This part joins a rotor motor to the end of a drone's carbon arm. Datum: the rotor axis where it crosses the tube's axis; x outboard, y to the left.

Requirements:
- Tube: 50 mm outside, 46 inside, ending at x = 38. It has a 4.1 mm rivet hole in its left side at x = -66. The pod must come off for repair.
- The tube's open end passes cables; keep its 46 mm bore clear.
- Motor: stands above the tube on a flat plate with four M5 screws on an 84 mm circle, at 60, 120, 240 and 300° from the arm. The screws come from below.
- Power socket: flat back at y = -31, two M3 screws at x = 0 and 8, level with the tube's axis.
- Load: 490 N of thrust upward and 30 N m about the rotor axis.
- Outdoors, with vibration. 240 a year.

Clamp ring, motor flange, socket pad and pinch lugs all run along the tube, so one section holds them all. I extrude it in 6061: 240 pieces of 120 mm use about 29 m of bar a year, and only boring, slitting, drilling and a cut at the foot remain.

The bore is 50.1 mm. At the outer end 2 mm of metal stays at 47.2 mm, which stops the tube's wall without narrowing its 46 mm bore. A 2 mm slit and three M5 screws underneath pinch the tube, and one rivet locates it.

The top flange is 86 mm wide and 5 mm thick. Its screws stand 36 mm to each side, outside the 57 mm ring, so a key reaches them straight from below, as long as the power socket isn't on yet. A solid web 40 mm wide carries the thrust into the ring. On the right, a pad brings a flat face out to the socket. A 46 mm wide foot runs under the outer 60 mm.

CAD program (build123d, mm):

```python
"""Motor mount."""

import math
from collections import namedtuple
from functools import cache
from build123d import *

Hole = namedtuple("Hole", "at along d depth thread", defaults=(0,))  # thread: tapped length
PITCH = {3: 0.5, 4: 0.7, 5: 0.8, 6: 1, 8: 1.25}
DOWN = (0, 0, -1)
PX = (1, 0, 0)
PY = (0, 1, 0)
NY = (0, -1, 0)


def sin(a):
    return math.sin(math.radians(a))


def cos(a):
    return math.cos(math.radians(a))


def polar(r, a, across=0):
    """The point r out along the bearing a, and so far to its left."""
    return r * cos(a) - across * sin(a), r * sin(a) + across * cos(a)


TUBE_D = 50
BOND = 0.1
LEAD_IN, STOP_L, STOP_D = 0.8, 2, 47.2  # the chamfer on a tube's seat, and the shoulder on which an arm tube stops
SLIT = 2
SOCKET_D = 57
RIVET_HOLE = 4.1
MOUNT_X, MOUNT_TOP, MOUNT_W, MOUNT_FLANGE, MOUNT_PAD = (-80, 40), 31, 86, 5, 31
MOUNT_LUG, MOUNT_KEEL, MOUNT_FOOT, MOUNT_FOOT_W, MOUNT_FOOT_X = 10, -39, (-40, -44), 46, -20
MOUNT_PINCH, MOUNT_PINCH_Z, MOUNT_RIVET = (-68, -18, 32), -33, -66
MOTOR_BOLTS = [polar(42, a) for a in (60, 120, 240, 300)]
MOUNT_HOLES = [Hole((x, y, MOUNT_TOP), DOWN, 5.5, MOUNT_FLANGE) for x, y in MOTOR_BOLTS]
MOUNT_HOLES += [Hole((x, -MOUNT_LUG, MOUNT_PINCH_Z), PY, 5.5, MOUNT_LUG - SLIT / 2) for x in MOUNT_PINCH]
MOUNT_HOLES += [Hole((x, MOUNT_LUG, MOUNT_PINCH_Z), NY, 5, MOUNT_LUG - SLIT / 2, MOUNT_LUG - SLIT / 2) for x in MOUNT_PINCH]
SOCKET_BOLTS = (0, 8)
MOUNT_HOLES += [Hole((x, -MOUNT_PAD, 0), PY, 3, 6, 6) for x in SOCKET_BOLTS]
MOUNT_HOLES += [Hole((MOUNT_RIVET, SOCKET_D / 2, 0), NY, RIVET_HOLE, 5)]


def rod(a, b, d):
    a, b = Vector(a), Vector(b)
    return Solid.make_cylinder(d / 2, (b - a).length, Plane(a, z_dir=b - a))


def brick(x, y, z):
    """A box between three pairs of limits."""
    low = [min(v) for v in (x, y, z)]
    return Solid.make_box(*(abs(v[1] - v[0]) for v in (x, y, z)), Plane(low))


def drills(holes):
    """What the holes take away; a blind thread goes on at its core size."""
    cuts = []
    for h in holes:
        at, way = Vector(h.at), Vector(h.along)
        blind = 0 < h.thread < h.depth
        cuts.append(rod(at - way * 0.4, at + way * (h.thread if blind else h.depth + 0.4), h.d))
        if blind:
            cuts.append(rod(at, at + way * h.depth, h.d - PITCH[h.d]))
    return cuts


def turned(outside, inside=None, axis=Axis.Z):
    """A round piece from two lists of (place along the axis, diameter)."""
    inside = inside or [(outside[0][0], 0), (outside[-1][0], 0)]
    points = [(s, d / 2) for s, d in outside + inside[::-1]]
    with BuildPart(mode=Mode.PRIVATE) as p:
        with BuildSketch(Plane.XY if axis == Axis.X else Plane.ZX):
            Polygon(*points, align=None)
        revolve(axis=axis)
    return p.part


def tube_seat(d, start, end, lead_ins, axis=Axis.Z):
    """What a tube's seat takes away; lead_ins: whether its start and its end are chamfered."""
    first, last = ([(s, d + BOND + 2 * LEAD_IN)] * led + [(s + way * LEAD_IN * led, d + BOND)] for s, way, led in zip((start, end), (1, -1), lead_ins))
    return turned(first + last[::-1], axis=axis)


def clamp_section(fields):
    """An extruded ring with flanges and lugs, each given as its (y, z) limits."""
    with BuildSketch(mode=Mode.PRIVATE) as s:
        Circle(SOCKET_D / 2)
        for (y0, y1), (z0, z1) in fields:
            with Locations(((y0 + y1) / 2, (z0 + z1) / 2)):
                Rectangle(abs(y1 - y0), abs(z1 - z0))
        fillet(s.vertices().filter_by(lambda v: abs(math.hypot(v.X, v.Y) - SOCKET_D / 2) > 0.01), 1)
        Circle(STOP_D / 2, mode=Mode.SUBTRACT)
    return s.sketch


def mount_section():
    half, foot = MOUNT_W / 2, MOUNT_FOOT_W / 2
    return clamp_section([((-half, half), (MOUNT_TOP - MOUNT_FLANGE, MOUNT_TOP)), ((-20, 20), (0, MOUNT_TOP)), ((-MOUNT_PAD, 0), (-9, 9)),
                          ((-MOUNT_LUG, MOUNT_LUG), (MOUNT_FOOT[1], 0)), ((-foot, foot), MOUNT_FOOT)])


@cache
def make_motor_mount():
    with BuildPart() as p:
        extrude(Plane.YZ.offset(MOUNT_X[0]) * mount_section(), MOUNT_X[1] - MOUNT_X[0], dir=PX)
        add(tube_seat(TUBE_D, MOUNT_X[0], MOUNT_X[1] - STOP_L, (True, False), Axis.X), mode=Mode.SUBTRACT)
        add(brick((MOUNT_X[0] - 1, MOUNT_FOOT_X), (-40, 40), (-60, MOUNT_KEEL)), mode=Mode.SUBTRACT)
        add(brick(MOUNT_X, (-SLIT / 2, SLIT / 2), (MOUNT_FOOT[1], 0)), mode=Mode.SUBTRACT)
        add(drills(MOUNT_HOLES), mode=Mode.SUBTRACT)
    return p.part


result = make_motor_mount()
```
